Two rod antennas on each flank of a robot must lie below the body's surface, where cages can't catch them, in a recess that keeps dust out of the body. The 3 mm plastic shell has a 58 x 174 mm opening with 12 mm corners; measured from its centre and the shell's inner face, the rods are 15 mm thick, stand 23 mm apart on M6 studs 64 mm up, reach from 71.5 up to 80 down, and have their axes 12 mm in front of the surface that the studs pass through. A frame post stands 31 mm behind the shell's inner face and a panel seam runs 41 mm to one side of the centre, radio at 2.4 and 5 GHz must pass freely, and 40 are needed a year.

Radio rules out metal round the rods, and 40 a year rules out a mould, so this is a cup sintered in PA12 and painted.

Its inside continues the shell's opening, 58 x 174 mm, and is 23 mm deep from the shell's inner face. With the 3 mm shell that makes 26 mm. The rods' outer sides are 19.5 mm from the back, so they lie 6.5 mm below the surface. Between each rod and the side wall 10 mm is left for a cloth.

The walls and back are 2.5 mm. That puts the cup's back 25.5 mm behind the shell, 5.5 mm clear of the frame post. Two 6.6 mm holes take the antenna studs.

A 2 mm flange is glued behind the opening. It laps the shell by 8 mm at top and bottom but only 5.5 mm at the sides, because the seam is close: the flange ends 34.5 mm from the centre. Glue all round also makes the dust seal, and no screws show outside.

The model, in FreeCAD:

```python
"""Antenna pocket. A dark cup, bonded behind the mouth in the rear shell; z = 0 is the shell's inside."""

import FreeCAD as App
import Part
from FreeCAD import Vector

SIDES = (1, -1)  # left, right; or front, rear
CLEAR = {3: 3.4, 4: 4.5, 5: 5.5, 6: 6.6, 8: 9, 10: 10.5}  # clearance holes, ISO 273
WALL = 3
POCKET_Z = 226
POCKET_W = 58
POCKET_H = 174
POCKET_R = 12
POCKET_DEEP = 26
POCKET_WALL = 2.5
ANTENNA_PITCH = 23
ANTENNA_Z = 290


def rounded_block(width, height, radius, depth):
    """A block with rounded upright edges, centred on the z axis, from z = 0 down."""
    block = Part.makeBox(width, height, depth, Vector(-width / 2, -height / 2, -depth))
    upright = [e for e in block.Edges if e.BoundBox.ZLength > depth / 2]
    return block.makeFillet(radius, upright)


def holes(z, spots, d, depth):
    """Holes that go from a face into the piece."""
    return [Part.makeCylinder(d / 2, depth, Vector(x, y, z - depth)) for x, y in spots]


deep = POCKET_DEEP - WALL
cup = rounded_block(POCKET_W + 2 * POCKET_WALL, POCKET_H + 2 * POCKET_WALL, POCKET_R + POCKET_WALL, deep + POCKET_WALL)
cup = cup.fuse(rounded_block(POCKET_W + 11, POCKET_H + 16, POCKET_R + 5, 2)).removeSplitter()
cup = cup.cut(rounded_block(POCKET_W, POCKET_H, POCKET_R, deep))
cup = cup.cut(holes(-deep, [(s * ANTENNA_PITCH / 2, ANTENNA_Z - POCKET_Z) for s in SIDES], CLEAR[6], POCKET_WALL))

result = cup.removeSplitter()
Part.show(result)
```
